- This part locks a ceiling-hung drive to its track and is released by pulling it down with a thumb.
- Datum: middle of the drive's underside, x toward the latch end, z up, in mm.
- Track slot: takes a tongue 8 x 1.6, centred at x 45.9, standing 3 above the drive's top face at z 70. Released, the tongue must be below that face.
- Guide channel: 18.9 wide, back face x 44.0, upper stop z 68.
- Cover slot above the channel: 8.3 x 1.9, centred at x 45.9, from z 68 to 70. The tongue passes through it.
- Lower stop: a shelf at z 53.5; travel 3.6.
- Two springs, 3 outside and 2.3 inside, stand on the shelf at x 45.6, y ±7.4. They are 10.5 long when locked and push with 3.3 N together, 8.1 N when released.
- End wall: inner face x 47.4, outer face x 49.5, with a window 8.1 wide from z 58.1 to 68. Nothing may stand proud of it.
- Side load on the tongue: 26 N.
- 100,000 a year, indoors.

A part that slides dry in a plastic channel suits acetal, and moulding makes tongue, guide and thumb pad in one piece. It is moulded lying down, parted through tongue and spring pegs.

The cross bar is 18.6 mm wide, which leaves 0.15 mm a side in the channel. Being only 4 mm tall, it could tilt by 5.5° there under an off-centre thumb; the tongue in the cover slot and the pad in its window hold that to about 2°. The bar's top meets the upper stop at z 68. A 9 mm leg ends at z 57.1, so it meets the shelf after exactly 3.6 mm. The tongue is then 0.6 mm below the top face.

The 26 N side load on the tongue's 8 x 1.6 mm section gives 2 MPa in shear. Its top corners are chamfered 0.3 mm to find the slot.

Square pegs, 1.4 mm wide and 2 mm long, centre the springs. The pad sits in the window of the end wall and has three ribs for grip. A pocket from behind leaves 1.6 mm of plastic under them, which avoids a thick lump and sink marks. But toward the end wall the tongue has 0.15 mm of room in the cover slot, and the foot of the leg has 0.3 mm. So ribs flush with the wall could come out 0.15 mm proud of it, and about 0.25 mm when the slider leans, which is not allowed. Their tops therefore lie at x 49.2, 0.3 mm behind the wall's outer face, and still about 0.05 mm behind it at the worst lean. The ribs are 0.5 mm high.

The part in CadQuery (millimetres):

```python
"""Latch slider."""

import cadquery as cq

LENGTH = 99
HEIGHT = 70
TONGUE_X, TONGUE_T, TONGUE_W, TONGUE_H = 45.9, 1.6, 8, 3
SEAM = 68
LATCH_X, LATCH_T, LATCH_W, LATCH_LEG, LATCH_TRAVEL = 45.6, 3, 18.6, 9, 3.6
LATCH_SHELF = 53.5
LATCH_BAND = 64
THUMB_W, THUMB_Z, THUMB_RIB, THUMB_INSET = 7.8, (62, 67.8), 0.5, 0.3
SPRING_Y = 7.4

back, face = LATCH_X - LATCH_T / 2, LATCH_X + LATCH_T / 2

tongue = (
    cq.Workplane("XY", origin=(TONGUE_X, 0, SEAM))
    .box(TONGUE_T, TONGUE_W, HEIGHT + TONGUE_H - SEAM, centered=(True, True, False))
    .faces(">Z")
    .edges("|X")
    .chamfer(0.3)
)

# Cross bar, leg and spring pegs
bar = cq.Workplane("XY", origin=(LATCH_X, 0, LATCH_BAND)).rect(LATCH_T, LATCH_W).extrude(SEAM - LATCH_BAND)
leg = (
    cq.Workplane("XY", origin=(LATCH_X, 0, LATCH_SHELF + LATCH_TRAVEL))
    .rect(LATCH_T, LATCH_LEG)
    .extrude(LATCH_BAND - LATCH_SHELF - LATCH_TRAVEL)
)
pegs = (
    cq.Workplane("XY", origin=(LATCH_X, 0, LATCH_BAND - 2))
    .pushPoints([(0, -SPRING_Y), (0, SPRING_Y)])
    .rect(1.4, 1.4)
    .extrude(2)
)

# Ribbed thumb pad, cored from behind and inset so that the slider's play never brings it out of the end face
middle, tall = sum(THUMB_Z) / 2, THUMB_Z[1] - THUMB_Z[0]
pad = (
    cq.Workplane("YZ", origin=(face, 0, middle))
    .placeSketch(cq.Sketch().rect(THUMB_W, tall).vertices().fillet(0.6))
    .extrude(LENGTH / 2 - THUMB_INSET - THUMB_RIB - face)
)
ribs = (
    cq.Workplane("YZ", origin=(LENGTH / 2 - THUMB_INSET - THUMB_RIB, 0, middle))
    .pushPoints([(0, -2), (0, 0), (0, 2)])
    .rect(THUMB_W - 1.4, 1.1)
    .extrude(THUMB_RIB, taper=5)
)
core = (
    cq.Workplane("YZ", origin=(back, 0, middle))
    .placeSketch(cq.Sketch().rect(THUMB_W - 3, tall - 3).vertices().fillet(0.6))
    .extrude(LATCH_T, taper=2)
)

result = bar.union(tongue).union(leg).union(pegs).union(pad).union(ribs).cut(core)
```
